Cases of 400 × 300 mm, up to 25 kg, stand on a bed of eight driven rollers and must be pushed sideways, along the rollers' length, to make room for the next one. The part that does this works from below.

Take the roller tops as zero height. The rollers are 48 mm in diameter at 82.55 mm pitch. The pushing part stands on a flat foot 90 mm wide whose top is at −213 mm, and an air slide moves the foot 500 mm with 295 N. Cases may stand anywhere along the bed, and the push must not tip them or mark one spot. Allow for a crooked case that touches at one point only. 24 a year.

Something must reach up between turning rollers, so the part is a comb. Eight rollers leave seven gaps of 34.5 mm. Each takes a finger 19 mm wide, with nearly 8 mm clear on both sides. The fingers rise 70 mm above the rollers, and even a 300 mm case face meets at least three.

They join in a 40 mm deep back whose top is 7 mm under the rollers. From there the plate tapers to 90 mm, the width of its foot.

Thickness comes from the crooked case. All 295 N at the tip of one finger, 125 mm above its root, bend a 19 × 12.7 mm section to 72 MPa. At the foot the same push bends the plate to about 35 MPa. On an end finger, 248 mm off the middle, it also twists the plate there with 17 MPa of shear, which makes about 45 MPa together.

It is one flat piece of 12.7 mm S235, laser-cut, so all the fingers stay in line without welding. It is painted yellow as a moving part.

The part in build123d (millimetres):

```python
"""Row comb.

The origin lies in the middle of the lower edge, on the foot, 213 mm below the roller tops; y points up.
BED_FOOT and the second values of COMB_BACK and COMB_FINGER are heights above the floor, where the roller tops are at 4400.
"""

from types import SimpleNamespace as Sizes
from build123d import *

def roller_places(count, pitch):
    return [(k - (count - 1) / 2) * pitch for k in range(count)]


T10 = 9.53
T13 = 12.7
COMB_SLIDE = Sizes(bore=25, barrel=(690, 60, 50), slider=(175, 90, 22), holes=[(x, y) for x in (-50, 20) for y in (-30, 30)])
BED_FOOT = 4105
COMB_BED = Sizes(name="Comb bed", kind="Comb", rollers=8, pitch=82.55, d=48, w=760, motor=-100, ties=(-300, 305), belt="Comb rib belt", button=None)
COMB_BACK = (40, 4345)
COMB_FINGER = (19, 4470)
COMB_FOOT_TOP = BED_FOOT + COMB_SLIDE.barrel[2] + COMB_SLIDE.slider[2] + T10


def outline(corners, radius=0):
    with BuildSketch(mode=Mode.PRIVATE) as shape:
        Polygon(*corners, align=None)
        if radius:
            fillet(shape.vertices(), radius)
    return shape.sketch


fingers, top = roller_places(COMB_BED.rollers - 1, COMB_BED.pitch), COMB_BACK[1] - COMB_FOOT_TOP
half = [(COMB_SLIDE.slider[1] / 2, 0), *[(fingers[-1] + COMB_FINGER[0] / 2, y) for y in (top - COMB_BACK[0], top)]]
with BuildPart() as p:
    with BuildSketch():
        add(outline([*half, *[(-x, y) for x, y in half[::-1]]]))
        with Locations(*[(x, top) for x in fingers]):  # fingers rise between the rollers
            Rectangle(COMB_FINGER[0], COMB_FINGER[1] - COMB_BACK[1], align=(Align.CENTER, Align.MIN))
    extrude(amount=T13 / 2, both=True)

result = p.part
```
